The torso is open at the top, and the head turns over it. Design the black lid between them. Datum is the deck's top face on the neck axis: y back, z up, in mm.

- Torso edge: passes z = 34.5 at the axis and climbs 21° toward the back; about 215 wide, y = -107 to 107.
- Deck: M4 threads at (±48, ±30).
- Neck: a post with cables, turning 60° each way within radius 37 up to z = 90.
- Head: 300 wide, 336 long, lowest point at z = 55. It turns with the neck and nods 20° each way about an axis at z = 182; from 30° to 60° of turn the controller takes the forward nod from 20° to 0, to keep the snout off the lid. Its neck opening is at least 92 wide and runs from y = -93 to 86.
- Depth camera: 64 x 16 x 14, standing on the deck at y = -76, looking forward.

The cables should stay out of sight, and the lid must come off from above. 600 a year.

The head dips when it nods, so the lid is a dish and not a dome. Its floor slopes 21° like the torso's edge, is flat over 162 mm, and then rises by a further 20°.

A chimney round the neck hides the cables. Its bore is about 78 mm at the foot, and its top stands at z = 84.5, about 29 mm above the head's lowest point. Some 82 mm across where it enters the head, it has 5 mm on each side in the 92 mm opening.

I mould it in ABS with a 2.5 mm wall. The chimney narrows by 1° a side, so that it leaves the mould upward.

Four screw wells with 9 mm bores go down to the deck and open into the dish, under the head, where they hardly show. In front, a tapering opening gives the camera its view; it is still 68 mm wide at the top, for a 64 mm camera.

The model, in CadQuery:

```python
"""Collar. Here z counts from the floor: the deck's top face, the brief's datum, lies at z = 927.5."""

import math
import cadquery as cq

ARM_WALL = 2.5
SEAM = 0.15
DRAFT = 1
LEAST_DRAFT = 0.6
COLLAR_Z, COLLAR_SLOPE = 962, 21  # the torso's top edge at y = 0
COLLAR = [(0, 106, 105, 106, 2.5, 2.4), (22, 104, 101, 104, 2.5, 2.4)]  # height, half width, front, rear, their powers
NECK_R, NECK_TOP = 42, 1012
DISH_Y, DISH_R, DISH_FLOOR, DISH_SLOPE = 24, 81, 3, 20  # the head turns in a dish of the collar
SIDE_TOP = 925
DECK_TOP = SIDE_TOP + 2.5
COLLAR_POSTS = (48, 30)
WELL = (9, 2.2, 4.5)  # M4 screw: bore at the floor, wall, hole


def tan(angle):
    return math.tan(math.radians(angle))


def section(height, half, front, rear, n_front, n_rear):
    """The sloping outline at a height. n: 2 an ellipse, 5 nearly square."""
    shear, z, edges = tan(COLLAR_SLOPE), COLLAR_Z + 2 * SEAM + height, []
    for high, power in ((front, n_front), (-rear, n_rear)):
        turns = [k * math.pi / 400 for k in range(401)]
        rise = [abs(math.sin(t)) ** (2 / power) if 0 < k < 400 else 0 for k, t in enumerate(turns)]
        fine = [(-half * math.copysign(abs(math.cos(t)) ** (2 / power), math.cos(t)), -high * r, z - shear * high * r) for t, r in zip(turns, rise)]
        run = [0]
        for a, b in zip(fine, fine[1:]):
            run.append(run[-1] + math.dist(a, b))
        points = [fine[0]]
        for k in range(1, 16):
            s = run[-1] * k / 16
            i = sum(r <= s for r in run) - 1
            t = (s - run[i]) / (run[i + 1] - run[i])
            points.append(tuple(a + (b - a) * t for a, b in zip(fine[i], fine[i + 1])))
        points.append(fine[-1])
        ways = [cq.Vector(0, -way * high, -shear * way * high).normalized() * (run[-1] / 16) for way in (1, -1)]
        edges.append(cq.Edge.makeSpline([cq.Vector(*p) for p in points], ways, parameters=list(range(17)), scale=False))
    return cq.Wire.assembleEdges(edges)


def rounded(row, depth):
    """Rows that close the top over depth: flat, with an edge of that radius."""
    x, half, front, rear, *rest = row
    out = []
    for f in (1, 0.99, 0.97, 0.93, 0.87, 0.8, 0.7, 0.6, 0.5, 0.4, 0.3, 0.2, 0.12):
        edge = depth * (1 - f)
        out.append((x - depth * (1 - math.sqrt(1 - f * f)), half - edge, front - edge, rear - edge, *rest))
    return out


def even(rows, count):
    """Rows at even steps, on curves that pass through the given ones and never overshoot them."""
    steps = [math.hypot(b[0] - a[0], max(abs(v - u) for u, v in zip(a[1:4], b[1:4]))) for a, b in zip(rows, rows[1:])]
    rates = [[(v - u) / h for u, v in zip(a, b)] for a, b, h in zip(rows, rows[1:], steps)]
    slopes = [rates[0], *([2 * p * q / (p + q) if p * q > 0 else 0 for p, q in zip(a, b)] for a, b in zip(rates, rates[1:])), rates[-1]]
    out = []
    for i in range(count):
        s, k = i * sum(steps) / (count - 1), 0
        while k < len(steps) - 1 and s > steps[k]:
            s, k = s - steps[k], k + 1
        t, h = s / steps[k], steps[k]
        out.append([(1 + 2 * t) * (1 - t) ** 2 * a + t * (1 - t) ** 2 * h * p + t * t * (3 - 2 * t) * b + t * t * (t - 1) * h * q for a, b, p, q in zip(rows[k], rows[k + 1], slopes[k], slopes[k + 1])])
    return out


def collar(depth=0):
    """A smooth solid that lies depth under the skin. Its sections slope with the torso's top edge, and it still draws upward."""
    low, high = COLLAR
    slopes = [math.hypot(1, (v - u) / (high[0] - low[0])) for u, v in zip(low[1:4], high[1:4])]
    low, high = [[r[0], *(v - depth * s for v, s in zip(r[1:4], slopes)), *r[4:]] for r in COLLAR]
    low[0] -= 0.2 * depth  # a room reaches past the skin at the open end
    high[0] -= depth
    rows = even([low, *rounded(high, max(10 - depth, 1))], 20)
    return cq.Workplane(obj=cq.Solid.makeLoft([section(*r) for r in rows]))


def cone(x, y, z, r, length, taper):
    """An upright cone that opens by taper degrees."""
    return cq.Solid.makeCone(r, r + length * tan(taper), length, cq.Vector(x, y, z))


COLLAR_SEATS = [(a * COLLAR_POSTS[0], b * COLLAR_POSTS[1]) for a in (-1, 1) for b in (-1, 1)]


def wells(share):
    """Screw wells that open upward from their seats on the frame. share 0: the bore, 1: the outside."""
    bore, wall, _ = WELL
    return cq.Workplane(obj=cq.Compound.makeCompound([
        cone(x, y, DECK_TOP + wall * (1 - share), bore / 2 + wall * share, 130, LEAST_DRAFT)
        for x, y in COLLAR_SEATS
    ]))


def neck(share):
    """The chimney round the neck post. share 0: its outside, 1: its bore."""
    return cq.Workplane(obj=cone(0, 0, DECK_TOP, NECK_R - ARM_WALL * share, NECK_TOP - DECK_TOP + share, -DRAFT))


def dish(depth=0):
    floor = DISH_FLOOR - depth
    return (
        cq.Workplane("XZ")
        .polyline([(0, floor), (DISH_R, floor), (DISH_R + 100, floor + 100 * tan(DISH_SLOPE)), (DISH_R + 100, 120), (0, 120)])
        .close()
        .revolve(360, (0, 0, 0), (0, 1, 0))
        .rotate((0, 0, 0), (1, 0, 0), COLLAR_SLOPE)
        .translate((0, DISH_Y, COLLAR_Z + DISH_Y * tan(COLLAR_SLOPE)))
    )


def dished_collar(depth=0):
    return collar(depth).cut(dish(depth))


depth_window = (
    cq.Workplane("XZ", origin=(0, -80, 0))
    .polyline([(-46, 905), (46, 905), (34, 939), (-34, 939)])
    .close()
    .extrude(50)
)
screw_holes = (
    cq.Workplane("XY", origin=(0, 0, DECK_TOP - 1))
    .pushPoints(COLLAR_SEATS)
    .circle(WELL[2] / 2)
    .extrude(5)
)

result = (
    dished_collar()
    .union(neck(0).intersect(dish(1)))
    .cut(dished_collar(ARM_WALL))
    .cut(neck(1))
    .union(wells(1).cut(dish(1)))  # under the head
    .cut(wells(0))
    .cut(screw_holes)
    .cut(depth_window)
)
```
